The carrier joins a hub motor to its vertical suspension; 3,000 a year, indoors. The datum is the axle's centre at the motor's mounting face.

- **Axle:** 17 mm, reaching 30 mm inboard, with a flat 7 mm below centre. A cap presses on the flat, held by M5 screws ±8 mm from the axle's mid-length and ±14 mm fore and aft. The motor must leave downward with its leads and plugs on.
- **Guides:** two upright 12 mm rods, 15 mm inboard and ±48 mm fore and aft, in bronze bushes 16 mm outside and 20 long.
- **Travel:** 10 mm up, 22 down. Rubber buffers wait 109.5 mm above and 28.5 mm below the axle.
- **Springs:** a 24 mm coil round each rod, on top of your part. A 22 mm damper between the rods seats 51.5 mm above the axle, on an M6 stud 10 long.
- **Room:** 40 mm inboard.

The tyre runs 46 mm outboard. The springs press with up to 400 N. The motor twists with 14 N m, and the tyre's grip then pushes the axle along with 170 N.

Travel and buffers set the height: 106 mm, from 6.5 below the axle to 99.5 above. I mill it from a sawn block of 6061-T6, since a casting tool is hard to justify for one part at 3,000 a year.

The tyre's offset tries to tilt the carrier on its rods, so the bushes sit at the far ends of the bores, 86 mm apart between centres. Each then takes 400 × 61 / 86 / 2 = 142 N, and at the lower pair the motor's twist and the tyre's push add (14,000 / 86 + 170) / 2 = 166 N crosswise. The push acts 61 mm outboard of the rods, so it also loads each lower bush sideways with 170 × 61 / 96 = 108 N; the worse one sees about 1.25 MPa. Both 16 mm seats run straight through and are reamed in one set-up, which keeps them parallel.

A 62 mm wide saddle, 48 deep, drops the damper between the rods, with 9 mm radii for the cutter.

The axle's seat is a slot open below, so the motor drops out without its leads being threaded through anything. The underside stays 0.5 mm clear of the cap, so the screws clamp the axle. The 30 mm thickness holds the axle's full length and leaves 7 mm beside each bush.

CAD program (OpenSCAD, mm):

```openscad
// Wheel carrier.

$fn = 96;

AXLE_D = 17;
CARRIER = [30, 128, 106];  // thick, long, high
CARRIER_DROP = 6.5;        // its underside below the axle
SADDLE = [62, 48];         // the damper's room
AXLE_SCREW = [8, 14];
ROD_PITCH = 96;
BUSH = [16, 20];
DAMPER_THREAD = 10;
SIDES = [-1, 1];

TAP_DRILL = [[5, 4.2], [6, 5]];
PITCH = [[5, 0.8], [6, 1]];

EASE = 0.5;
AXLE_THREAD = 14;
SADDLE_R = 9;

thick = CARRIER[0];
top = CARRIER[2] - CARRIER_DROP;
eps = 0.01;

// A tapped hole down from the origin: the thread at its major diameter, then the drill's further three pitches and its point.
module blind_thread(d, depth) {
    r = lookup(d, TAP_DRILL) / 2;
    end = depth + 3 * lookup(d, PITCH);
    rotate_extrude()
        polygon([
            [0, eps], [d / 2, eps], [d / 2, -depth], [r, -depth],
            [r, -end], [0, -end - r * tan(20)]
        ]);
}

// The axle's seat, open below, with its mouth eased.
module axle_seat() {
    r = AXLE_D / 2;
    circle(d = AXLE_D);
    polygon([
        [-r, 0], [-r, EASE - CARRIER_DROP],
        [-r - EASE, -CARRIER_DROP], [-r - EASE, -CARRIER_DROP - eps],
        [r + EASE, -CARRIER_DROP - eps], [r + EASE, -CARRIER_DROP],
        [r, EASE - CARRIER_DROP], [r, 0]
    ]);
}

module carrier_outline() {
    long = CARRIER[1];
    difference() {
        offset(r = -SADDLE_R) offset(delta = SADDLE_R)
            difference() {
                translate([-long / 2, -CARRIER_DROP])
                    square([long, CARRIER[2]]);
                translate([-SADDLE[0] / 2, top - SADDLE[1]])
                    square([SADDLE[0], SADDLE[1] + 1]);
            }
        axle_seat();
    }
}

// A through bore for a rod's bushes, eased at both ends.
module bush_bore() {
    r = BUSH[0] / 2;
    rotate_extrude()
        polygon([
            [0, -CARRIER_DROP - eps], [r + EASE, -CARRIER_DROP - eps],
            [r + EASE, -CARRIER_DROP], [r, EASE - CARRIER_DROP],
            [r, top - EASE], [r + EASE, top],
            [r + EASE, top + eps], [0, top + eps]
        ]);
}

// Its origin is where the axle meets the motor's face. The axle's seat is open below, so the motor comes out with its plugs on.
module wheel_carrier() {
    difference() {
        translate([-thick, 0, 0])
            rotate([90, 0, 90])
                linear_extrude(thick)
                    carrier_outline();

        for (sx = SIDES, sy = SIDES)
            translate([-thick / 2 + sx * AXLE_SCREW[0], sy * AXLE_SCREW[1], -CARRIER_DROP])
                mirror([0, 0, 1])
                    blind_thread(5, AXLE_THREAD);

        translate([-thick / 2, 0, top - SADDLE[1]])
            blind_thread(6, DAMPER_THREAD + 2);

        for (side = SIDES)
            translate([-thick / 2, side * ROD_PITCH / 2, 0])
                bush_bore();
    }
}

wheel_carrier();
```
